- Tray of a slide-in drone battery that beginners swap by hand. Datum: pack's nose y 0, bay floor z 0; mm.
- Holds a pouch cell, 38 long, 16 wide, 8 high, from y 5.6, which may swell by 0.5 in height. Its protection board, 14 wide and 5 high, stands in front of it, from y 4.8.
- In the nose, centred, a connector 6.2 wide, 3.4 high, 3.8 long, underside at z 1.15, mates with a fixed socket; pushing and pulling must not shift it.
- Bay: 19.4 wide, 11.0 high, 53.8 deep, open at the tail.
- An ABS lid, 1.05 thick, closes the tray for good at z 9.7. Its tab, 6.1 wide, fills the nose's slot above the connector, down to z 4.55, and holds the connector down. Its latch tongue, 10.4 wide, bends from y 45.2 to 59.4, its underside at z 9.45, and needs a firm root and 1.8 of downward travel.
- Finger and thumb must be able to pull the pack out.
- 100,000 a year, before spares.

The cell needs a hard shell that a user can't open, and the lid is ABS, so I mould this tray in ABS too and weld the two. A ridge on the rim, 0.5 mm wide and 0.25 mm high, melts first and makes the joint.

Walls and floor are 1.1 mm. That leaves 8.55 mm above the floor for the 8 mm cell, which covers the swelling. The outside is 19.1 mm wide, 0.15 mm clear each side, and the nose's lower edge is chamfered to find the bay.

At 61.8 mm the pack stands 8 mm out of the bay. Three ribs under that end give the finger a hold, and the corners are cut back.

A solid partition behind the cell bears the latch's root, so the tongue bends and the lid doesn't. A small wall under the tongue's tip ends its stroke. Two posts behind the connector take the push of plugging in. Nothing in the tray stops it from following the socket when the pack is pulled out, so it must be glued to the floor and to the sides of its slot.

CAD program (build123d, mm):

```python
"""Battery case. The origin is the aircraft's: the pack's nose lies at y -20.8, the bay's floor at z 9.6."""

import math
from functools import cache
from build123d import *

DRAFT = 0.6
CELL_L = 38
CELL_Y = -15.2
CASE_X, CASE_Y, CASE_Z, CASE_WALL, LID_Z, LID_TOP = 9.55, (-20.8, 41), 9.65, 1.1, 19.3, 20.35
PLUG_W = 6.2
PLUG_L = 4.4
PIN_PITCH = 2.0
NOSE_LEAD_IN = 0.7
TAIL_CHAMFER = 4.7
GRIP_RIBS_Y, GRIP_H = (34.6, 37, 39.4), 0.7  # under the pack's end, which stands 8 out of the bay; the thumb presses on the lid above
DIRECTOR_W, DIRECTOR_H = 0.5, 0.25  # energy director on the case's rim
LATCH_W = 10.4
LATCH_T = 1.3
LATCH_ROOT_Y = 24.4
LATCH_END_Y = 38.6
LATCH_ROOM = 1.8
PLUG_Z = CASE_Z + CASE_WALL
UP = (0, 0, 1)


def both(half):
    """A left half outline, completed by its mirror image."""
    return [*half, *((-x, y) for x, y in reversed(half) if x)]


def rect(x0, x1, y0, y1):
    (x0, x1), (y0, y1) = sorted((x0, x1)), sorted((y0, y1))
    return [(x0, y0), (x1, y0), (x1, y1), (x0, y1)]


def inset(points, by):
    """A counter-clockwise outline, moved inward."""
    corners, moved = [Vector(*p) for p in points], []
    for before, here, after in zip(corners[-1:] + corners, corners, corners[1:] + corners):
        a, b = (Vector(UP).cross(way).normalized() for way in (here - before, after - here))
        moved.append(tuple(here + (a + b) * (by / (1 + a.dot(b))))[:2])
    return moved


def plan(points, z=0.0, radius=0.0):
    """A level face. radius: one for all corners, or one for each."""
    face = Face(Wire.make_polygon([(x, y, z) for x, y in points]))
    for corner, r in zip(points, radius if isinstance(radius, list) else [radius] * len(points)):
        if r:
            face = face.fillet_2d(r, [face.vertices().sort_by_distance((*corner, z))[0]])
    return face


def prism(points, z0, z1, draft=0.0, radius=0.0):
    """An outline drawn from z0 to z1; with draft it narrows toward z1."""
    if not draft:
        return Solid.extrude(plan(points, z0, radius), (0, 0, z1 - z0))
    far = inset(points, abs(z1 - z0) * math.tan(math.radians(draft)))
    return Solid.make_loft([plan(points, z0, radius).outer_wire(), plan(far, z1, radius).outer_wire()], ruled=True)


def across(profile, x0, x1):
    """A side profile (y, z), drawn across the aircraft."""
    return Solid.extrude(Face(Wire.make_polygon([(x0, y, z) for y, z in profile])), (x1 - x0, 0, 0))


def paired(shape):
    return [shape, shape.mirror(Plane.YZ)]


CASE = both([(CASE_X, CASE_Y[0]), (CASE_X, CASE_Y[1] - TAIL_CHAMFER), (CASE_X - TAIL_CHAMFER, CASE_Y[1])])
PARTITION_Y = CELL_Y + CELL_L + 0.3


def nose_lead_in(z, way):
    """The chamfer on the pack's nose at its lower or upper edge."""
    y = CASE_Y[0]
    return across([(y - 1, z), (y + NOSE_LEAD_IN, z), (y - 1, z + way * (NOSE_LEAD_IN + 1))], -CASE_X - 1, CASE_X + 1)


def director():
    """The ridge on the case's rim, as moulded; the weld melts it into the lid."""
    outer, inner, tip = (CASE_WALL - DIRECTOR_W) / 2, (CASE_WALL + DIRECTOR_W) / 2, CASE_WALL / 2
    def band(foot, top):
        return Solid.make_loft([plan(inset(CASE, by), z, 1.2 - by).outer_wire() for by, z in ((foot, LID_Z), (top, LID_Z + DIRECTOR_H))], ruled=True)
    return band(outer, tip - 0.03) - band(inner, tip + 0.03)


@cache
def make_battery_case():
    y0, y1 = CASE_Y
    with BuildPart() as case:
        add(prism(CASE, LID_Z, CASE_Z, DRAFT, 1.2))
        add(prism(inset(CASE, CASE_WALL), LID_Z, PLUG_Z, DRAFT, 0.4), mode=Mode.SUBTRACT)
        add(director())
        add(prism(rect(0.4 - CASE_X, CASE_X - 0.4, PARTITION_Y, LATCH_ROOT_Y), PLUG_Z, LID_Z - 1, DRAFT))
        add(prism(rect(-LATCH_W / 2, LATCH_W / 2, PARTITION_Y + 0.08, LATCH_ROOT_Y - 0.08), LID_Z - 1, LID_TOP - LATCH_T))  # bears the latch's root
        add(prism(rect(-0.6, 0.6, LATCH_END_Y - 1.2, y1 - 0.5), PLUG_Z, LID_TOP - LATCH_T - LATCH_ROOM, DRAFT))  # ends its stroke
        add(prism(rect(-PLUG_W / 2, PLUG_W / 2, y0 - 1, y0 + 1.5), PLUG_Z, LID_Z + 1, -DRAFT), mode=Mode.SUBTRACT)
        add(paired(prism(rect(PIN_PITCH / 2 + 0.9, PLUG_W / 2 + 1, y0 + PLUG_L - 0.6, y0 + PLUG_L + 0.38), PLUG_Z, PLUG_Z + 2)))  # back the plug
        add(nose_lead_in(CASE_Z, 1), mode=Mode.SUBTRACT)
        for y in GRIP_RIBS_Y:
            half = CASE_X - 2 - max(0, y - y1 + TAIL_CHAMFER)
            add(prism(rect(-half, half, y - 0.55, y + 0.55), CASE_Z, CASE_Z - GRIP_H, 10))
    return case.part


result = make_battery_case()
```
